In a microscope's focus drive, the left and right coarse knobs have to turn as one, and this piece joins them through the stand, carrying about 1,000 N mm when the right knob is turned hard, with 40 N at 26 mm radius, against a stop on the left one. Measured from the stand's middle, it runs inside a hollow pinion with a 5.1 mm bore that reaches from 58.9 mm on the left to 61.9 mm on the right; the right knob's hub grips it from 62 to 66 mm, the left hub from 59 to 71.5 mm, and both hubs will be bored to suit. A 2.5 mm fine-focus shaft turns freely through its whole length, it enters from the right with the right hub already on, and 3,000 a year run indoors in light grease.

The piece has to be a tube: a 2.5 mm shaft inside, a 5.1 mm bore outside. I take 5 mm outside and 2.6 inside, which leaves 0.1 mm on diameter at each running fit.

It is 137.5 mm long, from 71.5 mm left to 66 mm right. Drilling 2.6 mm that deep would be 53 diameters, so it starts as drawn brass tube, and turning only sets the length and the left end.

That end is stepped to 4.7 mm from 59 mm outward. It has to travel through the whole 5.1 mm bore at assembly, and the step leaves room for a raised knurl that then bites in the left hub. The right end stays at 5 mm, because it never enters the pinion.

The step is the weakest section: 16 x 1,000 x 4.7 / (π (4.7⁴ - 2.6⁴)) = 54 MPa in shear, low for C360 brass.

The model, in OpenSCAD:

```openscad
// Coarse shaft.

$fn = 96;

FOCUS_X = 45.5;
SLEEVE_END = 13.5;
COARSE_SHAFT_D = 5;
FINE_SHAFT_D = 2.5;
COARSE_END_D = 4.7;
HUB_FACE = 20.5;

bottom = -FOCUS_X - 26;
shoulder = -FOCUS_X - SLEEVE_END;
top = FOCUS_X + HUB_FACE;
bore_r = (FINE_SHAFT_D + 0.1) / 2;

rotate_extrude()
    polygon([
        [bore_r, bottom],
        [COARSE_END_D / 2, bottom],
        [COARSE_END_D / 2, shoulder],
        [COARSE_SHAFT_D / 2, shoulder],
        [COARSE_SHAFT_D / 2, top],
        [bore_r, top]
    ]);
```
